- Keeps the floor of a snap-in plastic shroud down on the base of a 690 V fuse switch. A fitter lifts it out with a screwdriver before wiring.
- Datum: centre of the clip, z from the base's underside, which lies on a metal plate.
- Shroud floor: z 13 to 15, with a hole 12.4 by 22 mm. Slits at the hole's ends, 37 mm long, admit the screwdriver.
- Base: a pocket below the hole, 12.6 by 20.4 mm, whose lower edge at z 6 can be caught from beneath. Below it the hollow is 23 mm wide.
- Above: a fuse body at z 28.5.
- 40,000 a year.

Pushed in from above, the clip has to flex, hold, and flex again when it is lifted. Unfilled PA6 suits that better than a glass-filled grade.

A flat head, 26 x 12 x 1.5 mm, spans the hole and bears on the floor. Two legs, 1.2 mm thick, go down to z 3, clear of the plate. Their barbs stand out 0.8 mm and catch under the edge at z 6. On the way in, each leg bends 0.6 mm over about 9.5 mm: 1.5 x 1.2 x 0.6 / 9.5² = 1.2 % strain, which the material bears. The barb's lower face leads in and its upper face slopes at 30 degrees, so a firm lift at the head frees it.

The whole clip is one outline, 12 mm long and drafted both ways from the middle, so a simple two-part mould makes it.

The part in FreeCAD (millimetres):

```python
"""Clip. Latches a shroud's floor to the base."""

import math
import FreeCAD as App
import Part
from FreeCAD import Vector

DRAFT = 0.5
BARB = 0.8
FLOOR = 15
CLIP_LONG = 12
CLIP_WIDE = 26
CLIP_Y = 10
CLIP_CATCH = 6


def both(y, about=(0,)):
    return [middle + side * y for middle in about for side in (-1, 1)]


def lean(height, angle=DRAFT):
    return height * math.tan(math.radians(angle))


def rise(points, x, draft=DRAFT):
    """Gives the sides and end of a profile that runs from the YZ plane to x, narrowing on the way.

    The points go counterclockwise seen from +x. Inner corners open into cones.
    """
    axis = Vector(1, 0, 0)
    inset = lean(abs(x), draft)
    following = points[1:] + points[:1]
    normals = [axis.cross(b - a).normalize() for a, b in zip(points, following)]
    faces, outline, corners = [], [], []
    for point, before, after in zip(points, normals[-1:] + normals[:-1], normals):
        far = point + axis * x
        if before.cross(after).x > 0:
            first = last = far + (before + after) * (inset / (1 + before.dot(after)))
        else:
            first, last = far + before * inset, far + after * inset
            middle = far + (before + after).normalize() * inset
            outline.append(Part.Arc(first, middle, last).toShape())
            turn = math.degrees(before.getAngle(after))
            faces.append(Part.makeLine(point, last).revolve(point, axis, turn))
        corners.append((first, last))
    for a, b, start, end in zip(points, following, corners, corners[1:] + corners[:1]):
        faces.append(Part.Face(Part.makePolygon([a, b, end[0], start[1], a])))
        outline.append(Part.makeLine(start[1], end[0]))
    faces.append(Part.Face(Part.Wire(Part.sortEdges(outline)[0])))
    return faces


tip, low, inner = CLIP_Y + BARB, CLIP_CATCH - 3, CLIP_Y - 1.2
half = [(inner, FLOOR), (inner, low), (CLIP_Y - 0.3, low), (tip, CLIP_CATCH - 1), (tip, CLIP_CATCH - lean(BARB, 30)), (CLIP_Y, CLIP_CATCH),
        (CLIP_Y, FLOOR), (CLIP_WIDE / 2, FLOOR), (CLIP_WIDE / 2, FLOOR + 1.5)]
end = [Vector(0, y, z) for y, z in half] + [Vector(0, -y, z) for y, z in reversed(half)]

faces = []
for x in both(CLIP_LONG / 2):
    faces += rise(end, x)
clip = Part.makeSolid(Part.Shell(faces))

result = clip
Part.show(result)
```
